- Carries a hand crank's shaft on the side of a carriage and stops its 180 degree swing.
- Datum: the crank's axis and the outer face of the gusset that it mounts on. The gusset reaches 68 mm forward, 27 rearward and 25 below the axis.
- Two flanged bearings, 24 x 6 mm, flanges 26.5 x 1.5: outer faces 40.5 and 80.6 out.
- A hub's dog, 10 wide and 21 long, swings through the forward side, 29.5 to 39.5 out. It must stop pointing straight down and straight up.
- A link rises from the hub, 6.5 out; its 18 mm eye circles at 3 mm radius. A spanner must reach its lock nut, 20 above the axis.
- A cam's face turns 81 out. An M8 x 16 ball plunger, adjustable, meets it 18 forward and 6 below the axis.
- Load: 25 N on a knob, 180 out, at 143 mm radius.
- The bench is 34 below the axis.
- 20 a year, for a clean room.

The knob overhangs the outer bearing by 102 mm, so bearing spacing decides the outer wall. At 37 mm thick it sets the bearings 34 mm apart, and the outer one carries 25 x (102 + 34) / 34 = 100 N. Both sit in one straight 24 mm bore, cut in one pass, so they are in line; their flanges locate them at its two ends.

Between that wall and the gusset is a well, 56 mm wide and 42 deep, open above and below. The link rises out of it. It reaches 41 mm forward of the axis, past the dog's sweep, which leaves room for the slanted spanner.

Two 8 mm dowels pressed into the well's floor stop the dog, 17 mm above and below the axis. Each meets 25 x 143 / 17 = 210 N.

The plunger's thread opens toward the cam. A hole runs on into the well, from where a screwdriver sets it before the gusset is on. Afterwards the gusset leaves only 42 mm in front of the hole, and the plunger's slot lies 22.5 mm down it: to set it again, the housing comes off the gusset.

The well's two side walls take M5 screws from the gusset and hold the dowels that locate it. The block is milled from 6061 and anodised.

The part in FreeCAD (millimetres):

```python
"""Crank housing. Both bearings slip into one bore, their flanges at its two ends; the detent is set from the well."""

import math
import FreeCAD as App
import Part
from FreeCAD import Vector

Y = Vector(0, 1, 0)
NEAR, FAR = -1, 1  # the operator stands on the near side
SIDES = (NEAR, FAR)
THREAD_PITCH = {2.5: 0.45, 3: 0.5, 4: 0.7, 5: 0.8, 6: 1, 8: 1.25, 10: 1}  # M10 is fine
TAP_DRILL = {2.5: 2.05, 3: 2.5, 4: 3.3, 5: 4.2, 6: 5, 8: 6.8, 10: 9}
CAP = "ISO4762"
HEADS = {  # diameter, height, key
    CAP: {3: (5.5, 3, 2.5), 4: (7, 4, 3), 5: (8.5, 5, 4), 6: (10, 6, 5), 8: (13, 8, 6)},
}
HEAD_UNDER = 0.2  # of a sunk head, below the face
DOWEL_D, DOWEL_L = 4, 16  # an ISO 2338 pin: half of it is pressed into one piece
DOWEL_FIT, DOWEL_ROOM = 0.02, 1
HOUSING_DOWEL_Z = 36
CARRIAGE_X = (524, 791)
CARRIAGE_HALF = 82
GUSSET_T = 8
GUSSET_Y = CARRIAGE_HALF + GUSSET_T
CRANK_X = 764
CRANK_Z = 34
HOUSING_X, HOUSING_Y, HOUSING_Z = (709, CARRIAGE_X[1]), (-169, -GUSSET_Y), (9, 62)
WELL_X, WELL_Y, WELL_R = (723, 779), -132, 1.5
HOUSING_SCREW_X, HOUSING_SCREW_Z = [sum(arm) / 2 for arm in zip(HOUSING_X, WELL_X)], (22, 50)
HOUSING_SCREW_D, HOUSING_SCREW_L = 5, 12
BEARING_D = 24
BEARING_FLANGE_T = 1.5
BEARING_FLOAT = 0.1
BEARING_Y = (WELL_Y + BEARING_FLANGE_T, HOUSING_Y[0] - BEARING_FLANGE_T - BEARING_FLOAT)
SLIP_FIT = 0.02
HOUSING_BORE = BEARING_D + SLIP_FIT  # H7
DOG_W = 10
STOP_DOWEL_D = 8
DOWEL_SUNK = 11
DOWEL_RISE = 17
GATE_CAM_Y = -171
DETENT_M = 8
DETENT_L = 16
DETENT_GAP = 0.5
DIMPLE_PLACE = Vector(18, 6, 0)


def span(ends):
    return abs(ends[1] - ends[0])


HOUSING_AT = Vector(CRANK_X, HOUSING_Y[1], CRANK_Z)
BEARING_AT = Vector(CRANK_X, BEARING_Y[0], CRANK_Z)
DOWELS_AT = [Vector(CRANK_X + (DOG_W + STOP_DOWEL_D) / 2, WELL_Y, CRANK_Z + end * DOWEL_RISE) for end in SIDES]
DETENT_AT = Vector(CRANK_X - DIMPLE_PLACE.x, HOUSING_Y[0], CRANK_Z - DIMPLE_PLACE.y)
HOUSING_DOWELS_AT = [Vector(x, HOUSING_Y[1], HOUSING_DOWEL_Z) for x in HOUSING_SCREW_X]
HOUSING_SCREWS_AT = [Vector(x, HOUSING_Y[1], z) for x in HOUSING_SCREW_X for z in HOUSING_SCREW_Z]
HOUSING_SCREW_GRIP = GUSSET_T - HEADS[CAP][HOUSING_SCREW_D][1] - HEAD_UNDER
DETENT_GRIP = HOUSING_Y[0] - GATE_CAM_Y - DETENT_GAP


def box(xs, ys, zs):
    return Part.makeBox(span(xs), span(ys), span(zs), Vector(xs[0], ys[0], zs[0]))


def drill(points, way, d, depth):
    """Holes of this depth along way from each of the points."""
    return [Part.makeCylinder(d / 2, depth, point, way) for point in points]


def thread_depth(d, length, grip):
    """The thread runs a pitch and a half past the screw's tip, to the next half millimetre."""
    return math.ceil(2 * (length - grip + 1.5 * THREAD_PITCH[d])) / 2


# The housing is built in the layout's frame
well = box(WELL_X, (WELL_Y, 0), HOUSING_Z)
well = well.makeFillet(WELL_R, [e for e in well.Edges if e.BoundBox.ZLength > 1])
housing = box(HOUSING_X, HOUSING_Y, HOUSING_Z).cut(well)

holes = drill([BEARING_AT], -Y, HOUSING_BORE, span(BEARING_Y))
holes += drill(DOWELS_AT, -Y, STOP_DOWEL_D - DOWEL_FIT, DOWEL_SUNK + DOWEL_ROOM)
holes += drill(HOUSING_DOWELS_AT, -Y, DOWEL_D - DOWEL_FIT, DOWEL_L / 2 + DOWEL_ROOM)

depth = thread_depth(HOUSING_SCREW_D, HOUSING_SCREW_L, HOUSING_SCREW_GRIP)
holes += drill(HOUSING_SCREWS_AT, -Y, HOUSING_SCREW_D, depth)
holes += drill(HOUSING_SCREWS_AT, -Y, TAP_DRILL[HOUSING_SCREW_D], depth + 2 * THREAD_PITCH[HOUSING_SCREW_D])

holes += drill([DETENT_AT], Y, DETENT_M, thread_depth(DETENT_M, DETENT_L, DETENT_GRIP))
holes += drill([DETENT_AT], Y, TAP_DRILL[DETENT_M], span(BEARING_Y))

for hole in holes:
    housing = housing.cut(hole)

# Its own origin is on the crank's axis, at the joint face
result = housing.removeSplitter().translated(-HOUSING_AT)
Part.show(result)
```
